On the 0.8 mm shaft of a tiny toy motor, this pinion drives a 44-tooth nylon gear of module 0.3 and 20° pressure angle, profile shift -0.35, tip radius 6.86 mm, at a centre distance of 8.00 mm; the ratio must be 44 to 9. From the motor's front face, a bulkhead ends at 1.2 mm, the gear's teeth lie at 1.85 to 3.05 mm, the shaft ends at 3.2 mm and the room ends at 3.55 mm. The motor runs at 7,000 rpm under load and stalls at 0.11 mN·m, and with two in each toy 200,000 pinions are made a year.

At stall the teeth carry only 0.11 / 1.35 = 0.08 N, so strength does not decide this part; grip and tooth shape do.

I mould it in acetal, which runs well against nylon. Nine teeth at module 0.3 would be badly undercut, so the profile is shifted by +0.35. The gear's -0.35 balances that. Tip and root keep about 0.12 mm clearance at 8.00 mm.

A round press bore would stretch the thin hub, which has only about 0.6 mm between bore and tooth root. The bore is therefore a hexagon, 0.75 mm across its flats. The shaft crushes the six flats, while the corners stay free. A lead-in at one end finds the shaft.

The pinion is 1.8 mm wide. Pressed flush with the shaft's end, it covers the gear's 1.2 mm face with a margin on both sides and clears the bulkhead by 0.2 mm.

The part in CadQuery (millimetres):

```python
"""Motor pinion. The shaft crushes the six flats of the bore, which grips without straining the hub.
z = 0 is flush with the shaft's end; the lead-in faces the motor, whose front face is at z = 3.2."""

import math
import cadquery as cq

MODULE, SHIFT, TIP_CLEAR = 0.3, 0.35, 0.25
WHEEL_ADDENDUM, PINION_THICKER = 1.2, 0.02
MOTOR_TEETH = 9
SHAFT_D = 0.8
PINION_W = 1.8
PINION_FLATS = 0.75
BORE_LEAD = 0.2


def polar(radius, angle):
    return radius * math.cos(math.radians(angle)), radius * math.sin(math.radians(angle))


def gear_outline(teeth):
    """Involute teeth of 20 degrees, radial below the base circle. A pinion has a gap toward -x."""
    pressure = math.radians(20)
    base, tip = MODULE * teeth / 2 * math.cos(pressure), MODULE * (teeth / 2 + 1 + SHIFT)
    root = tip - MODULE * (1 + WHEEL_ADDENDUM + TIP_CLEAR)

    def involute(a):
        return math.tan(a) - a

    def half(r):
        at_pitch = (math.pi / 2 + 2 * SHIFT * math.tan(pressure) + PINION_THICKER / MODULE) / teeth
        return math.degrees(at_pitch + involute(pressure) - involute(math.acos(min(base / r, 1))))

    radii, pitch = (root, base, (base + tip) / 2, tip), 360 / teeth
    outline = cq.Workplane("XY")
    for k in range(teeth):
        middle = k * pitch + 180 + pitch / 2
        rise, fall = ([polar(r, middle + way * half(r)) for r in radii] for way in (-1, 1))
        outline = outline.lineTo(*rise[0]) if k else outline.moveTo(*rise[0])
        outline = (
            outline.lineTo(*rise[1])
            .threePointArc(rise[2], rise[3])
            .lineTo(*fall[3])
            .threePointArc(fall[2], fall[1])
            .lineTo(*fall[0])
        )
    return outline.close()


bore = cq.Workplane("XY").polygon(6, PINION_FLATS / math.cos(math.radians(30))).extrude(PINION_W)

# The chamfer of the bore, at 45 degrees
lead_in = cq.Workplane(obj=cq.Solid.makeCone(
    (SHAFT_D - BORE_LEAD) / 2,
    SHAFT_D / 2 + BORE_LEAD,
    1.5 * BORE_LEAD,
    cq.Vector(0, 0, PINION_W - 1.5 * BORE_LEAD),
    cq.Vector(0, 0, 1),
))

result = gear_outline(MOTOR_TEETH).extrude(PINION_W).cut(bore).cut(lead_in)
```
